The replaceable gripping face of a 4 inch machine vise, 101.6 mm wide, bears on a flat seat milled in an iron jaw. Take the middle of the face as datum. The jaw offers two M6 threads at ±30 and two 4 mm pin holes at ±40, all on the horizontal centre line, and a ledge 19.05 below it. The screws are M6 x 16 socket cap screws with heads 10 across and 6 high; the spring pins are 20 long. Nothing may stand proud of the face. It presses on metal parts with up to 7 kN and takes 2 kN sideways from the cut, amid chips and coolant. The two in each vise must match, because any difference moves the centre. That makes 3,000 a year.

Wear and matching decide this piece. I mill it from O1 flat bar, harden it to 56 HRC, and grind both faces and both long edges, in pairs, so that two inserts share one thickness.

It is 11 mm thick. The counterbores are 11 across and 7 deep, so a 6 mm head lies 1 mm below the face with 4 mm of steel under it. The screw then has 12 mm of thread in the iron. The counterbores' floors have a 0.5 mm radius, because a sharp corner there could start a crack in the quench.

The pins go right through the insert and 9.5 mm into the jaw, and take the sideways load if friction lets go. The height is 38.1, so the lower edge sits on the ledge. The face is smooth, to leave finished work unmarked, and the four corners have 1 mm chamfers.

The part in OpenSCAD (millimetres):

```openscad
// Jaw insert. The gripping face is z = 0.

$fn = 96;

M6_CLEAR = 6.6;
M6_SINK = 11;
INSERT_W = 101.6;
INSERT_H = 38.1;
INSERT_T = 11;
INSERT_CHAMFER = 1;
INSERT_SCREW_X = 30;
INSERT_PIN_X = 40;
INSERT_SINK_L = 7;
SINK_R = 0.5;  // the counterbores' floors
PIN_D = 4;

eps = 0.01;

module plate() {
    translate([0, 0, -INSERT_T])
        linear_extrude(INSERT_T)
            hull() {
                square([INSERT_W - 2 * INSERT_CHAMFER, INSERT_H], center = true);
                square([INSERT_W, INSERT_H - 2 * INSERT_CHAMFER], center = true);
            }
}

// Clearance hole and counterbore, with the floor's corner rounded
module screw_hole() {
    rotate_extrude()
        polygon(concat(
            [[0, -INSERT_T - eps],
             [M6_CLEAR / 2, -INSERT_T - eps],
             [M6_CLEAR / 2, -INSERT_SINK_L]],
            [for (i = [0 : 12])
                let (a = -90 + i * 90 / 12)
                [M6_SINK / 2 - SINK_R + SINK_R * cos(a),
                 -INSERT_SINK_L + SINK_R + SINK_R * sin(a)]],
            [[M6_SINK / 2, eps],
             [0, eps]]
        ));
}

module pin_hole() {
    translate([0, 0, -INSERT_T - eps])
        cylinder(d = PIN_D, h = INSERT_T + 2 * eps);
}

difference() {
    plate();
    for (side = [-1, 1]) {
        translate([side * INSERT_SCREW_X, 0, 0]) screw_hole();
        translate([side * INSERT_PIN_X, 0, 0]) pin_hole();
    }
}
```
